- Piston of a double-acting boom-extension cylinder: bore 50 mm, stroke 900 mm.
- The stops inside the barrel are 945 mm apart: a boss 36 mm across at the closed end, and a ring 40 mm outside and 30 inside at the rod's end.
- Rod: 30 mm, with a 1.5 mm lead-in at its end, tapped M16 to 32 mm deep. An M16 × 40 socket-head screw holds the piston.
- Seals: one piston seal 50 × 42 × 7 mm; two guide strips 9.5 wide and 1.5 thick; an O-ring 29 × 2.5 mm on the rod.
- At 230 bar: 45 kN pushing, 29 kN pulling.
- The piston must not touch the bore.
- 400 needed yearly.

Stroke and stops leave exactly 45 mm for the length. Into that go two guide strips with the seal between them, so side load never reaches the seal. The body is 49.5 mm across, 0.25 mm clear of the bore all round.

The rod sits in a socket 12 mm deep, which centres it. When pushing, 45 kN passes through the rod's end face, about 330 mm², at 136 MPa. When pulling, the M16 screw takes 29 kN, or 184 MPa. An O-ring groove in the socket stops oil from leaking along the screw.

The screw's head sinks into a recess 26 mm across and 17 deep, 1 mm below the face, so the closed end's boss meets iron and not the screw. The screw then reaches 24 mm into the rod. I turn it from cast ductile iron bar, which takes these pressures and grooves cleanly.

The model, in CadQuery:

```python
"""Small piston."""

import cadquery as cq

BORE = 50
ROD = 30
PISTON = 45
SCREW = 16
ROD_SOCKET = 12
SEAL_W = 7
SEAL_H = 4
ROD_RING = (2.5, 1.9, 3.4)  # O-ring between rod and piston: cord, its groove's depth and width
GUIDE_RING = (1.5, 9.7, 6)
CLEAR = {3: 3.4, 5: 5.5, 6: 6.6, 8: 9, 10: 11, 12: 13.5, 16: 17.5, 20: 22}
SOCKET_HEAD = {3: 5.5, 5: 8.5, 6: 10, 8: 13, 10: 16, 12: 18, 16: 24, 20: 30}

r = BORE / 2 - 0.25
first, second = GUIDE_RING[2], PISTON - GUIDE_RING[2] - GUIDE_RING[1]
socket, hole, head = ROD / 2 + 0.02, CLEAR[SCREW] / 2, SOCKET_HEAD[SCREW] / 2 + 1
seat, ring_z = ROD / 2 + ROD_RING[1], PISTON - ROD_SOCKET / 2 + 1
rod_groove = [
    (socket, ring_z + ROD_RING[2] / 2),
    (seat, ring_z + ROD_RING[2] / 2),
    (seat, ring_z - ROD_RING[2] / 2),
    (socket, ring_z - ROD_RING[2] / 2),
]
grooves = [
    c
    for z, deep, wide in (
        (first, *GUIDE_RING[:2]),
        ((PISTON - SEAL_W) / 2, SEAL_H, SEAL_W),
        (second, *GUIDE_RING[:2]),
    )
    for c in ((r, z), (BORE / 2 - deep, z), (BORE / 2 - deep, z + wide), (r, z + wide))
]

result = (
    cq.Workplane("XZ")
    .polyline([
        (head, 0),
        (r - 1, 0),
        (r, 1),
        *grooves,
        (r, PISTON - 1),
        (r - 1, PISTON),
        (socket, PISTON),
        *rod_groove,
        (socket, PISTON - ROD_SOCKET),
        (hole, PISTON - ROD_SOCKET),
        (hole, SCREW + 1),
        (head, SCREW + 1),
    ])
    .close()
    .revolve(360, (0, 0, 0), (0, 1, 0))
)
```
